- Guides tennis balls from a feeder's drop hole into a chute. Balls are up to 68.6 mm, 58 g, one every 1.5 s.
- Datum: the centre of the 80 mm hole, on the deck's underside; x across, y rearward, z up.
- Deck: M4 threads at (±61, ±34). Under it hang two clinch nuts, 7.9 mm across, at (±74, -4), and the feeder's gearmotor, 40 mm wide, from y 50 rearward and down to z -30.
- Straight below the hole, a spinning wheel's back can reach y 0 at z -138. No ball may fall on it.
- The chute needs each ball to drop with its centre 30 to 50 mm behind the hole.
- The chute tilts through 30 degrees, together with the two plates that it lies between. Their outer faces are 88 mm apart. At the steepest tilt their top edges run from y 17, z -154 down to y 114, z -208. At the shallowest they rise to z -96, from y -26 to y 85. No ball may escape between those plates and this part.
- A photoelectric sensor looks in from the +x side at y 0, z -29, on two M3 standoffs 20 mm apart.
- 2,400 a year.

The ball has to move about 40 mm rearward and then fall straight. A web sloping at 45 degrees under the hole throws it back. A baffle at y 75 stops it. Between the web's lip and the baffle there are 73 mm, so even the largest ball drops through, with its centre about 38 mm behind the hole.

Two cheeks, 94 mm apart inside, carry the web. They reach down to z -147 and leave 3 mm a side outside the chute's plates, and the web's lip stays 7 mm above those plates at the shallowest tilt, so the chute swings freely. At the steepest tilt the plates' top edges sink clear of the cheeks, but the gap where the balls fall is only 30 to 40 mm, so a ball cannot get out sideways. To the rear, the baffle's lower edge is then 92 mm from the plates' top edges, and a ball that bounced that far could pass. Before release, feed a few hundred balls at the steepest tilt and see that none gets out there.

All this comes from one blank of 2 mm DC01 steel, laser cut and given five bends: two at the web, two for the flanges under the deck, one for the baffle. The baffle hangs on one cheek and stops short of the other, so no joint has to be welded. A 9 mm hole lets the sensor see the ball. The finish is powder coat.

The model, in CadQuery:

```python
"""Deflector. A sloping web that turns the falling ball back, a baffle that drops it into the chute, and two cheeks.

The brief's datum, the hole's centre on the deck's underside, lies at (0, -60, 387) here."""

import math

import cadquery as cq

WALL = 3
FEED_Y = 10
WELL_Z = 395
SHEET = 2
WELL_PAD = 3
DECK_TOP = WELL_Z - WALL - WELL_PAD
DECK_Z = DECK_TOP - SHEET
CLEAR = {3: 3.4, 4: 4.5, 5: 5.5, 6: 6.6}
STANDOFF_HOLE = 4.2
SENSOR_HOLES = (-10, 10)
POCKET_R = 70
DROP_Y = FEED_Y - POCKET_R
DEFLECTOR_X, DEFLECTOR_TOP, DEFLECTOR_SLOPE, DEFLECTOR_L, DEFLECTOR_FLANGE = 47, (-112, 353), 45, 76, (-104, -14)
DEFLECTOR_SCREWS = [(x, y) for x in (-61, 61) for y in (-94, -26)]
DEFLECTOR_LIP, DEFLECTOR_TIP = 21, (7, 240)  # the second is the cheeks' lowest corner (y, z)
BAFFLE_Y = 15
BAFFLE_ZS = (306, 350)
EYE_Z = 358

EYE_SCREWS = [(DROP_Y + u, EYE_Z) for u in SENSOR_HOLES]

x, lip = DEFLECTOR_X + SHEET / 2, DECK_Z - SHEET / 2
half = SHEET / 2
inner, outer = SHEET, 2 * SHEET  # bend radii
slope = math.radians(DEFLECTOR_SLOPE)
web = cq.Plane(origin=(0, *DEFLECTOR_TOP), xDir=(-1, 0, 0), normal=(0, math.cos(slope), -math.sin(slope)))


def root(along, up):
    """The (y, z) of a point on the web's flanges."""
    return web.toWorldCoords((0, up, along)).toTuple()[1:]


# sloping web, a channel with its flanges up
channel = (
    cq.Workplane(web)
    .moveTo(-x - half, 10)
    .lineTo(-x - half, outer - SHEET)
    .tangentArcPoint((outer, -outer))
    .lineTo(x + half - outer, -SHEET)
    .tangentArcPoint((outer, outer))
    .lineTo(x + half, 10)
    .lineTo(x - half, 10)
    .lineTo(x - half, inner)
    .tangentArcPoint((-inner, -inner))
    .lineTo(-x + half + inner, 0)
    .tangentArcPoint((-inner, inner))
    .lineTo(-x + half, 10)
    .close()
    .extrude(DEFLECTOR_L)
)

# cheek with the lip that screws to the deck
cheek = (
    cq.Workplane("YZ", origin=(x - half, 0, 0))
    .polyline([
        root(0, 6),
        root(DEFLECTOR_L, 6),
        DEFLECTOR_TIP,
        (BAFFLE_Y - 8, BAFFLE_ZS[0]),
        (BAFFLE_Y - 8, BAFFLE_ZS[1]),
        (DEFLECTOR_FLANGE[1], lip - 8),
        (DEFLECTOR_FLANGE[0], lip - 8),
    ])
    .close()
    .extrude(SHEET)
)
flange = (
    cq.Workplane("XZ", origin=(0, DEFLECTOR_FLANGE[1], 0))
    .moveTo(x - half, lip - 8)
    .lineTo(x - half, lip + half - outer)
    .tangentArcPoint((outer, outer))
    .lineTo(x + DEFLECTOR_LIP, lip + half)
    .lineTo(x + DEFLECTOR_LIP, lip - half)
    .lineTo(x + half + inner, lip - half)
    .tangentArcPoint((-inner, -inner))
    .lineTo(x + half, lip - 8)
    .close()
    .extrude(DEFLECTOR_FLANGE[1] - DEFLECTOR_FLANGE[0])
)
side = cheek.union(flange)

# baffle, bent from one cheek
baffle = (
    cq.Workplane("XY", origin=(0, 0, BAFFLE_ZS[0]))
    .moveTo(x + half, BAFFLE_Y - 8)
    .lineTo(x + half, BAFFLE_Y + SHEET - outer)
    .tangentArcPoint((-outer, outer))
    .lineTo(14 - x, BAFFLE_Y + SHEET)
    .lineTo(14 - x, BAFFLE_Y)
    .lineTo(x - half - inner, BAFFLE_Y)
    .tangentArcPoint((inner, -inner))
    .lineTo(x - half, BAFFLE_Y - 8)
    .close()
    .extrude(BAFFLE_ZS[1] - BAFFLE_ZS[0])
)

screw_holes = (
    cq.Workplane("XY", origin=(0, 0, lip))
    .pushPoints(DEFLECTOR_SCREWS)
    .circle(CLEAR[4] / 2)
    .extrude(3, both=True)
)
eye_plane = cq.Workplane("YZ", origin=(x, 0, 0))
eye_screw_holes = eye_plane.pushPoints(EYE_SCREWS).circle(STANDOFF_HOLE / 2).extrude(3, both=True)
eye_hole = eye_plane.pushPoints([(DROP_Y, EYE_Z)]).circle(9 / 2).extrude(3, both=True)

result = (
    channel
    .union(side)
    .union(side.mirror("YZ"))
    .union(baffle)
    .cut(screw_holes)
    .cut(eye_screw_holes)
    .cut(eye_hole)
)
```
